Please design the large wheel of a first reduction stage. Two robot joints use the same one, so we need 800 a year for 400 robots.

It sits on a pinion shaft. Take positions along that shaft from the face of the joint's final wheel that is turned away from this one; the final wheel is 265 mm across and fills 0 to 32 mm. The shaft has a shoulder at 34 and a ground 20.03 mm seat from there to 52, with a 6 mm wide key standing 2.5 mm proud. The motor's pinion has 13 teeth of module 1, profile shift +0.45, covers 28 to 52 and lies 85 mm away. The stage should reduce about 12 to 1.

The joint's axle runs parallel at 145 mm. Its radius is 58.5 mm up to position 60, where a bearing of 75 mm radius begins. The wall of the gear case, round the bearing and the end of the pinion shaft, stands at 54. The pinion shaft can slide 1.5 mm to each side, and the wheel goes with it.

The shaft carries 64 N m rated and 160 N m in an emergency stop, in both directions, at about 280 rpm in oil. We can grind bores but not teeth.

Module 1 and an 85 mm centre distance give 170 teeth in all, so the wheel has 157 and the ratio is 12.08. A profile shift of −0.45 answers the pinion's.

The wheel dips in between final wheel and bearing. At 158.1 mm across it passes the axle with 7.4 mm to spare. Its teeth run from 36 to 50, which keeps 4 mm from the final wheel, 4 from the case and 10 from the bearing. The hubs, from 34 to 52, come nearer: 2 mm from the final wheel and from the case, of which 0.5 mm is left when the shaft has slid its 1.5 mm. The motor's pinion still covers the teeth there.

At 160 N m the teeth carry 160 / 0.0785 = 2.0 kN. Over a 14 mm face that is about 320 MPa in bending, so the steel is 16MnCr5, hobbed and case hardened. With no tooth grinding, each gear is cut thin by 0.04 of the module to leave room for distortion, and the bore is ground true to the hardened teeth.

Short 44 mm hubs lengthen the seat to 18 mm. Shrunk on with 0.03 mm, it holds roughly 200 N m by friction, less what the keyway costs; the key is the reserve. The web is left solid.

The part in CadQuery (millimetres):

```python
"""Main first wheel."""

import math
import cadquery as cq


def polar(radius, angle):
    return (radius * math.cos(math.radians(angle)), radius * math.sin(math.radians(angle)))


BACKLASH = 0.04  # of the module, on each gear with straight teeth: room for a wheel that the quench leaves 0.1 out of round
MAIN_FIRST = (1, 157, -0.45, 36, 50)  # module, teeth, shift, start, end
MAIN_FIRST_KEY = (6, 6, 16, 3.5, 43, 20)
START, END = 34, 52
HUB, OUTSIDE, BORE = 44, 158.1, 20
CHAMFER = 0.5


def flank(gear, count):
    """(radius, half angle of the tooth) along a 20 degree involute, up to just past the tip."""
    m, z, shift = gear[:3]
    pressure = math.radians(20)
    base, root, tip = m * z / 2 * math.cos(pressure), m * (z / 2 + shift - 1.25), m * (z / 2 + shift + 1.05)
    half = (math.pi / 2 + 2 * shift * math.tan(pressure) - BACKLASH) / z + math.tan(pressure) - pressure
    radii = [root + (tip - root) * k / (count - 1) for k in range(count)]
    return [(r, math.degrees(half - math.tan(math.acos(base / r)) + math.acos(base / r))) for r in radii]


def tooth_gap(gear):
    m, z, shift, start, end = gear
    side = flank(gear, 3)
    step = 360 / z
    left, right = [polar(r, a) for r, a in side], [polar(r, step - a) for r, a in side]
    return (
        cq.Workplane("XY", origin=(0, 0, start))
        .moveTo(*left[0])
        .threePointArc(left[1], left[2])
        .lineTo(*polar(side[-1][0] + m / 2, step / 2))
        .lineTo(*right[2])
        .threePointArc(right[1], right[0])
        .close()
        .extrude(end - start)
    )


def teeth(gear):
    """The gaps of a spur gear; a tooth stands on +X."""
    gap = tooth_gap(gear).val()
    return cq.Workplane("XY").polarArray(0, 0, 360, gear[1]).eachpoint(lambda loc: gap.moved(loc))


def keyway_top(key):
    return key[5] / 2 - key[3] + key[1] + 0.3


key = MAIN_FIRST_KEY
gear = MAIN_FIRST
start, end = gear[3:]

hub = (
    cq.Workplane("XY", origin=(0, 0, START))
    .circle(HUB / 2)
    .extrude(END - START)
    .edges("%CIRCLE")
    .chamfer(CHAMFER)
)

piece = (
    cq.Workplane("XY", origin=(0, 0, start))
    .circle(OUTSIDE / 2)
    .extrude(end - start)
    .edges("%CIRCLE")
    .chamfer(CHAMFER)
    .union(hub)
    .faces(">Z")
    .workplane()
    .hole(BORE)
    .faces("<Z or >Z")
    .edges(cq.selectors.RadiusNthSelector(0))
    .chamfer(CHAMFER)
)

keyway = cq.Workplane("XY", origin=(0, 0, START)).box(keyway_top(key), key[0], END - START, centered=(False, True, False))

result = piece.cut(keyway).cut(teeth(gear))
```
